25 wafers, 200 mm across and stacked over 152.4 mm, must be kept in their cassette by light pressure on their rims, about 9 N in all. This part does the pressing. It hangs on two parallel links by 4 mm pins, each bare for 7.8 mm either side of the middle. Both pins are 108.3 mm from the wafers' common axis when shut, the lower one 25.8 mm above the lowest wafer and the other 96 mm higher. At its foot it carries a small wheel, 10 mm wide and 9 mm across, whose 3 mm axle lies 20.9 mm below the lowest wafer. The wafers have up to 0.75 mm of play. It touches them directly, so it must be smooth and clean, and it is pulled off the links for yearly renewal. 5,000 a year.

Two lines of contact, 65 mm apart, centre each round wafer. They are the rounded tips of two wings, 2 mm thick, that run the full height: 177 mm, so that even with rounded corners they pass the stack by at least 6 mm at each end. The tips are set 1.5 mm inside the wafers' rims. About half of that takes up the play, and the rest bends the back, in the strips 4 to 8 mm wide that its windows leave. The wings themselves hardly bend: to give 0.75 mm alone, they would need hundreds of newtons.

Clear PC can be polished, and the injection mould's parting line runs behind the tips, where no wafer touches it.

On the back, pairs of clips snap over the two link pins through 3.4 mm mouths. Their jaws are only 1.2 mm thick and freed by slits, so that the part pulls off by hand. A third pair holds the wheel's axle in a window at the foot. Windows in the back lighten it and make it springy, so making them smaller would press the wafers harder. Two ribs stiffen the foot.

The part in CadQuery (millimetres):

```python
"""Wafer retainer. Lying on its back, with the lower link's pin on the x axis and the wafers toward +z."""

from math import atan2, cos, radians, sin, tan
import cadquery as cq

DRAFT, FINE_DRAFT = 1, 0.6
PLAY = 0.3  # between moulded pieces that run
RIB = 2
DOOR_H = 19
WAFER_D, WAFER_Y = 200, -3  # SEMI M1 wafers in the cassette
PIVOT_Y = 118.5
PIVOT_Z = 75
LINK_PITCH = 96
JOURNAL_D = 4
LINK_LENGTH = 14
LINK_DROOP = 20
PIN_Y, PIN_Z = PIVOT_Y - LINK_LENGTH * cos(radians(LINK_DROOP)), PIVOT_Z - LINK_LENGTH * sin(radians(LINK_DROOP))
RETAINER_X, RETAINER_T, RETAINER_BACK, EDGE_X = 25, 2, 4.3, 32.5
OVERSTROKE = 1.5  # of the edges past the wafers' rims: half takes up the play, half bends the back between its windows
MAIN_WINDOW, SIDE_WINDOW, FOOT_WINDOW, SIDE_WINDOW_X, TOP_GAP, FORK_W = (42, 60), (8, 24), (10, 10), 14, 30, 27
EDGE_BOTTOM, EDGE_TOP = 34, 211  # the wafers lie from 44.4 to 196.8
CLIP_X = 5.5
CLIP_T = 4
JAW_T = 1.2
BARB, JAW_REACH, SLIT_W = 0.3, 1.4, 1
WHEEL_D = 9
WHEEL_W = 10
AXLE_D = 3
AXLE_X = 10
WHEEL_Z = DOOR_H + WHEEL_D / 2


def block(length, width, start, end, points, draft=DRAFT):
    """Drafted pads or ribs from height start to height end, narrowing as they go."""
    return (
        cq.Workplane("XY", origin=(0, 0, start))
        .pushPoints(points)
        .rect(length, width)
        .extrude(end - start, taper=draft)
    )


def rounded(length, width, radius, *points):
    """Upright prisms with rounded corners, through the whole height of the retainer."""
    return cq.Workplane("XY").pushPoints(points).rect(length, width).extrude(20).edges("|Z").fillet(radius)


def snap_seat(d, depth, height):
    """A seat that a journal snaps into: bore, narrow mouth toward -z, lead-in, and two slits that free the jaws down to the plate at depth."""
    bore, gap, lip = (d + PLAY) / 2, d / 2 - BARB, d / 2 + JAW_REACH + 0.2
    slit = bore - SLIT_W
    root = (bore**2 - slit**2) ** 0.5  # where the slits leave the bore
    neck = (bore**2 - gap**2) ** 0.5  # where the mouth leaves the bore
    half = atan2(neck, gap) / 2
    return (
        cq.Workplane("YZ", origin=(0, height, 0))
        .moveTo(-slit, root)
        .threePointArc((0, bore), (slit, root))
        .lineTo(slit, depth)
        .lineTo(bore, depth)
        .lineTo(bore, 0)
        .threePointArc((bore * cos(half), -bore * sin(half)), (gap, -neck))
        .lineTo(gap, 0.3 - d / 2)
        .lineTo(gap + 0.8, -lip)
        .lineTo(-gap - 0.8, -lip)
        .lineTo(-gap, 0.3 - d / 2)
        .lineTo(-gap, -neck)
        .threePointArc((-bore * cos(half), -bore * sin(half)), (-bore, 0))
        .lineTo(-bore, depth)
        .lineTo(-slit, depth)
        .close()
        .extrude(AXLE_X, both=True)
    )


def retainer_section():
    """Across the retainer: the flat back, which its windows make springy, and two wings whose round tips press on the wafers."""
    t = RETAINER_T / 2
    back = RETAINER_BACK + t
    tip = PIN_Y - WAFER_Y + OVERSTROKE - ((WAFER_D / 2 + t) ** 2 - EDGE_X**2) ** 0.5
    slope = atan2(tip - back, EDGE_X - RETAINER_X)
    radius = 3
    bend_x = RETAINER_X - radius * tan(slope / 2)

    def bend(r, angle):
        return bend_x + r * sin(angle), back + radius - r * cos(angle)

    outer, inner = radius + t, radius - t
    return (
        cq.Workplane("XZ")
        .moveTo(0, back - t)
        .lineTo(*bend(outer, 0))
        .threePointArc(bend(outer, slope / 2), bend(outer, slope))
        .lineTo(EDGE_X + t * sin(slope), tip - t * cos(slope))
        .threePointArc(
            (EDGE_X + t * cos(slope), tip + t * sin(slope)),
            (EDGE_X - t * sin(slope), tip + t * cos(slope)),
        )
        .lineTo(*bend(inner, slope))
        .threePointArc(bend(inner, slope / 2), bend(inner, 0))
        .lineTo(0, back + t)
        .mirrorY()
    )


def retainer_clips():
    """Height, half spacing and journal of each pair of snap clips: on the two links, and for the wheel."""
    return [(0, CLIP_X, JOURNAL_D), (LINK_PITCH, CLIP_X, JOURNAL_D), (WHEEL_Z - PIN_Z, (WHEEL_W + CLIP_T) / 2 + 0.5, AXLE_D)]


bottom, top, wheel = EDGE_BOTTOM - PIN_Z, EDGE_TOP - PIN_Z, WHEEL_Z - PIN_Z
plan = (
    rounded(2 * EDGE_X + 4, top - bottom, 8, (0, (top + bottom) / 2))
    .union(rounded(FORK_W, 2 * (bottom - wheel + 3.5), 4, (0, bottom)))  # foot round the wheel
    .cut(rounded(WHEEL_W + 1, WHEEL_D + 3, 1, (0, wheel)))
    .cut(rounded(2 * RETAINER_X - 4, 2 * TOP_GAP, 2, (0, top)))
    .cut(rounded(*MAIN_WINDOW, 2, (0, LINK_PITCH / 2)))
    .cut(rounded(*SIDE_WINDOW, 2, *[(side * SIDE_WINDOW_X, k * LINK_PITCH - 2) for side in (-1, 1) for k in (0, 1)]))
    .cut(rounded(*FOOT_WINDOW, 2, *[(side * SIDE_WINDOW_X, bottom + 10) for side in (-1, 1)]))
)
retainer = retainer_section().extrude(top, both=True).intersect(plan)

# Clips on the back, and two ribs down to the wheel
for height, x, d in retainer_clips():
    clips = block(
        CLIP_T, d + PLAY + 2 * JAW_T, RETAINER_BACK, -d / 2 - JAW_REACH, [(-x, height), (x, height)], draft=FINE_DRAFT
    )
    retainer = retainer.union(clips).cut(snap_seat(d, RETAINER_BACK, height))
rib_y = bottom / 2 - 3
retainer = retainer.union(
    block(RIB, -bottom - 8, RETAINER_BACK, RETAINER_BACK - 3, [(-CLIP_X, rib_y), (CLIP_X, rib_y)])
)

result = retainer
```
